In an electric cylinder for a simulator platform, this part holds the ball screw's bearings and closes the lower end of the barrel. Heights are from the face of the drive housing, positive toward the rod.

- Drive housing: bore 62, 11 deep below the face.
- Bearings: two angular contact, 20 x 47 x 14, from 2 to 30. A ring threaded M52 x 1.5 comes from below and holds their outer rings at 2.
- Barrel: 75 bore, 85 outside, its end at 6, sealed by a 72 x 2 O-ring.
- Four 8 mm tie rods on a 110 circle clamp barrel and part to the drive housing.
- A polyurethane buffer, 36 x 58, stands at 35. The 25 mm screw turns inside it.
- Loads: 7.8 kN along the screw, both ways; 34 kN on the buffer if the cylinder falls.
- Greased, indoors; 120 a year.

Everything here shares one axis, so it is a turned part. Spigot, bearing seat and ring thread are cut in one chucking. C45 steel expands with the bearing rings and keeps their fit.

The 62 spigot is 10 long and stays inside the drive housing's bore. A 92 flange, 6 thick, fills the space between drive housing and barrel and passes the tie rods with 5 mm to spare. Above it a 74.9 spigot enters the barrel, with the O-ring groove at mid-length.

The screw's downward thrust goes into the threaded ring. On about 7 mm of engaged thread, 7.8 kN gives some 14 MPa in shear. Upward pull lands on a shoulder bored to 40.

The buffer sits in a recess 58 wide and 4 deep, which keeps it central. Its 34 kN passes through the wall around the 47 seat, which is thinnest above the barrel spigot, where the outside is 70: 2,110 mm², so 16 MPa.

The model, in build123d:

```python
"""Bearing housing, rod side up. The face of the drive housing is at z = 132."""

from collections import defaultdict
from build123d import *

PLAY = 0.04
LEAD_IN = 0.5
HOUSING_1 = 132
BEARING_D = 47
BEARING_W = 14
BEARING_0 = 134
BEARING_1 = BEARING_0 + 2 * BEARING_W
FOOT_SPIGOT = 62
FOOT_0 = 122
FOOT_1 = 171
RING_THREAD = 52
BARREL_BORE = 75
BARREL_0 = 138
O_RING_GROOVE, O_RING_W, O_RING_Z = 71.8, 2.8, (145, 545)  # O-rings 72 x 2
BUFFER_D = 58
BUFFER_0 = 167
SCREW_WAY = 27
BUFFER_CUP_D = 70
PITCH = {3: 0.5, 4: 0.7, 5: 0.8, 6: 1, 8: 1.25, 10: 1.5, 12: 1.5, 16: 1.5, 20: 1.5, 25: 1.5}  # thread pitches; fine ones from M12
UP = (Align.CENTER, Align.CENTER, Align.MIN)


def drill(holes):
    """Cuts the holes in the piece that is being built, one pattern for each size."""
    patterns = defaultdict(list)
    for hole in holes:
        patterns[hole._replace(at=None, along=None)].append(Plane(hole.at, z_dir=hole.along))
    for hole, mouths in patterns.items():
        with Locations(*mouths):
            if hole.thread:
                Cylinder(hole.d / 2, hole.thread, align=UP, mode=Mode.SUBTRACT)
            if hole.depth > hole.thread:
                Cylinder((hole.d - (PITCH[hole.d] if hole.thread else 0)) / 2, hole.depth, align=UP, mode=Mode.SUBTRACT)
            if hole.point:
                with Locations((0, 0, hole.depth)):
                    Cone(hole.d / 2, 0, 0.3 * hole.d, align=UP, mode=Mode.SUBTRACT)
            if hole.sink:
                Cone(hole.sink / 2, hole.d / 4, hole.sink / 2 - hole.d / 4, align=UP, mode=Mode.SUBTRACT)


def outline(points, plane=Plane.XY):
    """A sketch through corners (x, y), or (x, y, radius)."""
    with BuildSketch(plane, mode=Mode.PRIVATE) as sketch:
        corners = [tuple(p[:2]) for p in points]
        turn = sum(a[0] * b[1] - a[1] * b[0] for a, b in zip(corners, corners[1:] + corners[:1]))
        Polygon(*(corners if turn > 0 else corners[::-1]), align=None)
        for x, y, radius in (p for p in points if len(p) == 3):
            corner = sketch.vertices().sort_by_distance((x, y, 0))[0]
            fillet(corner, radius) if radius > 0 else chamfer(corner, -radius)
    return sketch.sketch


def half_section(profile, x=0):
    """The sketch of a turned piece, from corners (diameter, z), or (diameter, z, chamfer); a negative chamfer is a radius."""
    return outline([(x + p[0] / 2, p[1], *[-c for c in p[2:]]) for p in profile], Plane.XZ)


def o_ring_groove(z):
    return [(BARREL_BORE - 0.1, z - O_RING_W / 2), (O_RING_GROOVE, z - O_RING_W / 2), (O_RING_GROOVE, z + O_RING_W / 2), (BARREL_BORE - 0.1, z + O_RING_W / 2)]


RING_RELIEF = BEARING_0 - 4
BEARING_HOUSING = [
    (RING_THREAD, FOOT_0), (FOOT_SPIGOT - PLAY, FOOT_0, LEAD_IN), (FOOT_SPIGOT - PLAY, HOUSING_1), (92, HOUSING_1, LEAD_IN), (92, BARREL_0, 1.5),
    (BARREL_BORE - 0.1, BARREL_0), *o_ring_groove(O_RING_Z[0]), (BARREL_BORE - 0.1, 152, 1), (BUFFER_CUP_D, 152, -1), (BUFFER_CUP_D, FOOT_1, 1),
    (BUFFER_D, FOOT_1, -1.5), (BUFFER_D, BUFFER_0), (SCREW_WAY, BUFFER_0), (SCREW_WAY, BEARING_1 + 1), (40, BEARING_1 + 1), (40, BEARING_1),
    (BEARING_D, BEARING_1), (BEARING_D, BEARING_0 - 1, LEAD_IN), (RING_THREAD + 0.6, BEARING_0 - 1), (RING_THREAD + 0.6, RING_RELIEF), (RING_THREAD, RING_RELIEF)]
profile = BEARING_HOUSING
holes = ()

with BuildPart() as piece:
    revolve(half_section(profile), Axis.Z)
    drill(holes)

result = piece.part
```
